A prosthetic hand hangs from its wrist unit by this plate. Datum: the wrist axis on the outer face, y across, z up, mm. A 12.7 mm threaded stud passes out through it; the stud's 26 mm flange, 3 mm thick with three flats 8.5 mm from the axis, the first toward +y, lies inside and has three M3 threads on a 10.5 mm radius, midway between the flats. M3 screws clamp the plate to a 13 mm layer at y ±23, z -27 and 18. In that layer a bar slides in a channel 38.2 mm wide that ends at z 31.5, with its back 2.2 mm below the layer's rear face; near y 15, z -8 to 15, a lever's tip comes within 0.5 mm of that face. A cable holder, 8.2 mm wide from y 7.8, fills a way through the plate from z 19.8 to the top, with a 2.5 mm flange outside and an M3 screw at y 3.5, z 35.3. The thumb's 30 N acts 135 mm ahead and 73 mm below the axis. Yearly need: 20.

All outside load leaves through the stud: 30 N × 135 mm = 4 N m of bending, and 30 N × 73 mm = 2.2 N m of twist. The flange sits inside behind 5 mm of PETG, so a pull on the hand bears on its face and not on screw threads. The seat copies the three flats, which take twist together with the screws; by themselves the screws would see 70 N each.

The plate is 62 × 84 mm and 6 mm thick, printed on its outer face. Inside, a pad stands 2 mm proud and fits the channel. It guides the bar with 0.2 mm of play and locates the plate. The pad is cut away where the lever's tip swings.

A slot open at the top lets the cable's ball in, and the holder then fills it. The holder's flange has a 2.5 mm deep seat. Pockets from inside leave a 2 mm skin. The one at y -4.5 to 1, z 15.5 to 29 ends there to leave 1.6 mm of wall beside that seat: carried on to y 5.5, it would break through into the seat, with a hole of about 3 × 5 mm that only the holder's flange covers.

CAD program (build123d, mm):

```python
"""Back plate."""

from math import acos, atan2, cos, degrees, dist, radians, sin, tan
from build123d import *

def polar(r, angle, at=(0, 0)):
    return at[0] + r * cos(radians(angle)), at[1] + r * sin(radians(angle))


def bearing(a, b):
    return degrees(atan2(b[1] - a[1], b[0] - a[0]))


GAP = 0.2  # between printed faces that slide
M3_HOLE = 3.4
SINK_D = 6.72  # ISO 10642 M3 head
LEAD = 0.4  # lead-in and edge chamfers
PLATE_T, LAYER_T = 6, 13
PLATE_W, PLATE_R = 62, 20  # width
BACK_Z = (-42, 42)
BACK_X = -2 * PLATE_T - LAYER_T
LAYER_SIDE = [(24.5, -37), (28, -22), (29, 0), (28, 18), (24.5, 31), (19, 37), (10, 39.7)]
PAD_FOOT = -16
POCKET_SKIN, POCKET_R = 2, 2  # pockets lighten the stack where it carries little: what they leave outside, and their corners
BACK_POCKETS = [((-17.5, -1), (-36, -17.5)), ((1, 17.5), (-36, -17.5)), ((-16, -7), (15.5, 29)), ((-4.5, 1), (15.5, 29))]  # the last one stays clear of the seat of the retainer's flange
LAYER_TOP = LAYER_SIDE[-1][1]
STACK_SCREWS = [(y, z) for y in (-23, 23) for z in (-27, 18)]
WRIST_THREAD = 12.7
STUD_SEAT = 5
STUD_FLANGE_D = 26
STUD_FLANGE_T = 3
STUD_FLAT, STUD_FLATS = 8.5, (0, 120, 240)  # three flats clock the flange, and the first clears the lever's fork
STUD_SCREWS = [polar(10.5, angle + 60) for angle in STUD_FLATS]
FINGER_YAW, FINGER_Y, FINGER_OUT, FINGER_Z = 30, 5, 26, 46.7
ROOT_SWING = 70.5  # from the open stop until the tip meets the palm
CRANK_PIN = polar(9, 188)
FULCRUM = (-14.5, -43)
LEVER_TILT, LEVER_PIN = 31.5, polar(11.5, 143.5)  # the lever's droop when open, and its pin for the push links, from the fulcrum
BAR_W = 37.8
LEG_BACK = -16.8
CABLE_X = -12
BAR_HEAD = 14.6
RESERVE = 2.3
BALL_ROOM = 5.2
BALL_PLATE_UP = 10.6
RETAINER_W = 8.2
RETAINER_R = 0.6
RETAINER_FLANGE = 2.5
RETAINER_EAR_R = 4.4  # round the screw that holds it
RETAINER_SCREW = (3.5, LAYER_TOP - RETAINER_EAR_R)


def face(x=0):
    """The plane of a plate's outline at x; it looks toward +x."""
    return Plane.YZ.offset(x)


def middle(span):
    return (span[0] + span[1]) / 2


def area(across, up, radius=0, mode=Mode.ADD):
    """A rectangle between two spans, for the sketch in hand."""
    left, right, low, high = *sorted(across), *sorted(up)
    with BuildSketch() as shape:
        with Locations((middle(across), middle(up))):
            if radius:
                RectangleRounded(right - left, high - low, radius)
            else:
                Rectangle(right - left, high - low)
    add(shape.sketch, mode=mode)


def pockets(spans):
    """Rounded rectangles, each between two spans, for the sketch in hand."""
    for across, up in spans:
        area(across, up, POCKET_R)


def outline(*points, mode=Mode.ADD):
    """A polygon through the points, for the sketch in hand."""
    turn = sum(a[0] * b[1] - b[0] * a[1] for a, b in zip(points, points[1:] + points[:1]))
    with BuildSketch() as shape:
        Polygon(*(points if turn > 0 else points[::-1]), align=None)
    add(shape.sketch, mode=mode)


def strip(*rounds):
    """Circles, each a centre and a radius, and the tangents from one to the next, for the sketch in hand."""
    with BuildSketch() as shape:
        for centre, r in rounds:
            with Locations(centre):
                Circle(r)
        for (a, ra), (b, rb) in zip(rounds, rounds[1:]):
            way, lean = bearing(a, b), degrees(acos((ra - rb) / dist(a, b)))
            outline(polar(ra, way - lean, a), polar(rb, way - lean, b), polar(rb, way + lean, b), polar(ra, way + lean, a))
    add(shape.sketch)


def drilled(plane, points, d, depth, mouth=0, mouth_depth=0):
    """Cutters for holes that go in behind the plane, with a conical mouth or a counterbore."""
    r, rim = d / 2, (mouth or d + 2 * LEAD) / 2
    step = [(rim, -mouth_depth), (r, -mouth_depth)] if mouth_depth else [(r, r - rim)]
    with BuildPart() as cutter:
        with BuildSketch(Plane.XZ):
            Polygon((0, 0), (0, -depth), (r, -depth), *step[::-1], (rim, 0), align=None)
        revolve(axis=Axis.Z)
    return [plane.location * Pos(*p) * cutter.part for p in points]


def behind(plane):
    """The same plane seen from its other side; x changes its sign."""
    return Plane(plane.origin, x_dir=-plane.x_dir, z_dir=-plane.z_dir)


def flipped(points):
    return [(-x, y) for x, y in points]


def turned_by(point, angle, at=(0, 0)):
    return polar(point[1], angle + 90, polar(point[0], angle, at))


def drive(root):
    """How far the lever has risen, and the push links have turned against it, when the root has turned so far."""
    k, arm = turned_by(CRANK_PIN, -root), dist((0, 0), LEVER_PIN)
    span = dist(FULCRUM, k)
    way = bearing(FULCRUM, k) + degrees(acos((arm**2 + span**2 - PUSH_L**2) / (2 * arm * span)))
    rise = bearing(FULCRUM, PUSH_FOOT) - way
    return rise, bearing(polar(arm, way, FULCRUM), k) - bearing(PUSH_FOOT, CRANK_PIN) + rise


PUSH_FOOT = turned_by(LEVER_PIN, LEVER_TILT, FULCRUM)
PUSH_L = dist(PUSH_FOOT, CRANK_PIN)
LEVER_SWING, PUSH_SWING = drive(ROOT_SWING)
LEVER_REACH = FULCRUM[0] + FINGER_OUT - CABLE_X / cos(radians(FINGER_YAW))
STROKE = LEVER_REACH * (tan(radians(LEVER_TILT)) + tan(radians(LEVER_SWING - LEVER_TILT)))
BAR_PIN = (FULCRUM[0] - LEVER_REACH, FULCRUM[1] - LEVER_REACH * tan(radians(LEVER_TILT)))
CABLE_Y, BAR_PIN_Z = FINGER_Y - CABLE_X * tan(radians(FINGER_YAW)), FINGER_Z + BAR_PIN[1]
ROOM_TOP = BAR_PIN_Z + BAR_HEAD + STROKE + RESERVE + GAP
PAD_X, BALL_LOW = LEG_BACK - GAP, BAR_PIN_Z + STROKE + BALL_PLATE_UP - BALL_ROOM
RETAINER_Y = (CABLE_Y - RETAINER_W / 2, CABLE_Y + RETAINER_W / 2)


def retainer_body(low, grow=0):
    """The housing retainer's outline from that height up, for the sketch in hand."""
    area((RETAINER_Y[0] - grow, RETAINER_Y[1] + grow), (low - grow, LAYER_TOP + grow), RETAINER_R + grow)


def retainer_flange(grow=0):
    """The outline of its flange, for the sketch in hand."""
    r = RETAINER_R + grow
    foot = (RETAINER_Y[0] + RETAINER_R, BALL_LOW + RETAINER_R)
    retainer_body(BALL_LOW, grow)
    strip((foot, r), (RETAINER_SCREW, RETAINER_EAR_R + grow))
    outline(foot, (CABLE_Y, LAYER_TOP + grow), (RETAINER_SCREW[0], LAYER_TOP + grow), RETAINER_SCREW)


def stud_flange(grow=0):
    """The outline of the wrist stud's flange, for the sketch in hand."""
    with BuildSketch() as flange:
        Circle(STUD_FLANGE_D / 2 + grow)
        for angle in STUD_FLATS:
            with Locations(polar(STUD_FLAT + grow + STUD_FLANGE_D / 2, angle)):
                Rectangle(STUD_FLANGE_D, STUD_FLANGE_D, rotation=angle, mode=Mode.SUBTRACT)
    add(flange.sketch)


pad_top = PAD_X - BACK_X
with BuildPart() as plate:
    with BuildSketch(face()):
        area((-PLATE_W / 2, PLATE_W / 2), BACK_Z, PLATE_R)
    extrude(amount=PLATE_T)
    chamfer(plate.faces().sort_by(Axis.X)[0].edges(), LEAD)
    with BuildSketch(face(PLATE_T)):  # pad that guides the bar, keeps the cable's ball in and locates the plate
        area((-BAR_W / 2, BAR_W / 2), (PAD_FOOT, ROOM_TOP - GAP), 1)
    extrude(amount=pad_top - PLATE_T)
    chamfer(plate.faces().sort_by(Axis.X)[-1].edges(), LEAD)
    with BuildSketch(face(pad_top)):  # room for the lever's tip
        area((CABLE_Y - LEAD, BAR_W / 2), (BAR_PIN_Z, BALL_LOW))
    extrude(amount=PLATE_T - pad_top, mode=Mode.SUBTRACT)
    with BuildSketch(face()):  # with the finger shut, the cable's ball goes in through this slot, which the retainer then fills
        area((RETAINER_Y[0] - GAP, RETAINER_Y[1] + GAP), (BALL_LOW, 2 * BACK_Z[1]), RETAINER_R)
    extrude(amount=pad_top, mode=Mode.SUBTRACT)
    with BuildSketch(face()):  # seat of the retainer's flange
        retainer_flange(GAP)
    extrude(amount=RETAINER_FLANGE, mode=Mode.SUBTRACT)
    add(drilled(behind(face(RETAINER_FLANGE)), flipped([RETAINER_SCREW]), M3_HOLE, PLATE_T), mode=Mode.SUBTRACT)
    with BuildSketch(face(STUD_SEAT)):  # seat of the stud's flange
        stud_flange(GAP)
    extrude(amount=STUD_FLANGE_T, mode=Mode.SUBTRACT)
    add(drilled(face(STUD_SEAT), [(0, 0)], WRIST_THREAD + GAP, STUD_SEAT), mode=Mode.SUBTRACT)
    with BuildSketch(face(POCKET_SKIN)):
        pockets(BACK_POCKETS)
    extrude(amount=pad_top, mode=Mode.SUBTRACT)
    add(drilled(behind(face()), STACK_SCREWS + flipped(STUD_SCREWS), M3_HOLE, PLATE_T, SINK_D), mode=Mode.SUBTRACT)

result = plate.part
```
